- A drone's hatch lid has a tapered nylon peg that must drop into the body's rim each time it shuts, so that the lid lines up. This part receives the peg.
- Datum: top face of the rim, z = 0.
- Peg: 3.6 mm across at z = 0.6, narrowing to 2.6 mm at z = -2.6.
- Rim: ABS 2 mm thick, with a round hole of 6.1 mm.
- The shut lid's underside is at z = 0.6; nothing may touch it.
- The place is outside the lid's seal, so rain collects here and must not pass into the body.
- Wear: several openings a day.
- 60 a year.

A peg rubbing in a bare hole in ABS would soon wear it oval, so I line the hole with metal. C360 brass turns cleanly, does not rust in standing water, and the bush comes off the bar in one chucking.

The bore is 4 mm, which leaves the peg's root 0.2 mm of play all round: enough to find its way in, little enough to line up the lid. It is 3.5 mm deep and blind, with a 1 mm floor, because water that gathers outside the seal would otherwise drip into the body.

Outside, it is 6 mm in a 6.1 mm hole, bonded. A flange 8 mm wide sets the depth and covers the glue line. It is only 0.3 mm thick: with 0.1 mm of adhesive under it, 0.2 mm is left below the shut lid.

CAD program (FreeCAD, mm):

```python
"""Rim bush. Takes the lid's peg; it is blind, because it lies outside the gasket.

Here z = 0 is the top of the flange, 0.4 mm above the rim's top face."""

import FreeCAD as App
import Part
from FreeCAD import Vector

BUSH_D, BUSH_BORE, BUSH_DEPTH, BUSH_LENGTH, BUSH_FLANGE = 6, 4, 3.5, 4.5, (8, 0.3)

flange = Part.makeCylinder(BUSH_FLANGE[0] / 2, BUSH_FLANGE[1], Vector(0, 0, -BUSH_FLANGE[1]))
body = Part.makeCylinder(BUSH_D / 2, BUSH_LENGTH, Vector(0, 0, -BUSH_LENGTH))
bore = Part.makeCylinder(BUSH_BORE / 2, BUSH_DEPTH, Vector(0, 0, -BUSH_DEPTH))

result = flange.fuse(body).cut(bore).removeSplitter()
Part.show(result)
```
